- A robot's rear body has a sloping panel along each top edge, 2 mm thick and 74 mm wide. One screw holds it, 394 mm behind its front edge. This part keeps that front edge from lifting.
- Datum: the line where the end wall's outer face meets the plane of the panel's outer face. The two stand square to each other.
- The panel's edge lies 1 mm behind the wall's face. The panel slides in from behind, lengthwise.
- The part is centred 12 mm up the slope from the lower corner.
- A second body twists past, 10 mm in front of the wall.
- Load: half of the panel's 0.24 kg in 3 g jolts, 3.5 N.
- Outdoors, in plain view. 40 a year.

A small hook is enough: one leg flat on the wall, the other lying over the panel, so that the panel slides under it and needs no second screw.

I cut it from 1 mm 5052-H32 and bend it once. Thin sheet matters here, because the leg on the wall stands in the gap to the other body; it leaves 9 of the 10 mm. The inside radius is also 1 mm, and the panel's edge, set back by as much, clears it.

The tab is 18 mm wide and each leg reaches 32 mm. With all 3.5 N at the tip, the bend sees 3.5 x 32 / 3 = 37 MPa, well below the alloy's yield. The wall leg is welded on, and the tab is powder coated with the wall.

CAD program (FreeCAD, mm):

```python
"""Shoulder tab. Holds the front end of a shoulder down."""

import math
import FreeCAD as App
import Part
from FreeCAD import Vector

TAB_T = 1  # every inside bend radius is one thickness
TAB_W = 18
TAB_L = 32


def bend(start, end, centre, radius):
    """The quarter arc round the upper left of a bend."""
    d = radius * math.sqrt(0.5)
    return Part.Arc(start, centre + Vector(-d, 0, d), end).toShape()


# The section of a bent sheet
y = -TAB_W / 2
centre = Vector(TAB_T, y, -TAB_T)
top = Vector(TAB_L, y, TAB_T)
outside_top = Vector(TAB_T, y, TAB_T)
outside_side = Vector(-TAB_T, y, -TAB_T)
foot_outside = Vector(-TAB_T, y, -TAB_L)
foot_inside = Vector(0, y, -TAB_L)
inside_side = Vector(0, y, -TAB_T)
inside_top = Vector(TAB_T, y, 0)
bottom = Vector(TAB_L, y, 0)

section = Part.Wire([
    Part.makeLine(top, outside_top),
    bend(outside_top, outside_side, centre, 2 * TAB_T),
    Part.makeLine(outside_side, foot_outside),
    Part.makeLine(foot_outside, foot_inside),
    Part.makeLine(foot_inside, inside_side),
    bend(inside_side, inside_top, centre, TAB_T),
    Part.makeLine(inside_top, bottom),
    Part.makeLine(bottom, top),
])

tab = Part.Face(section).extrude(Vector(0, TAB_W, 0))

result = tab
Part.show(result)
```
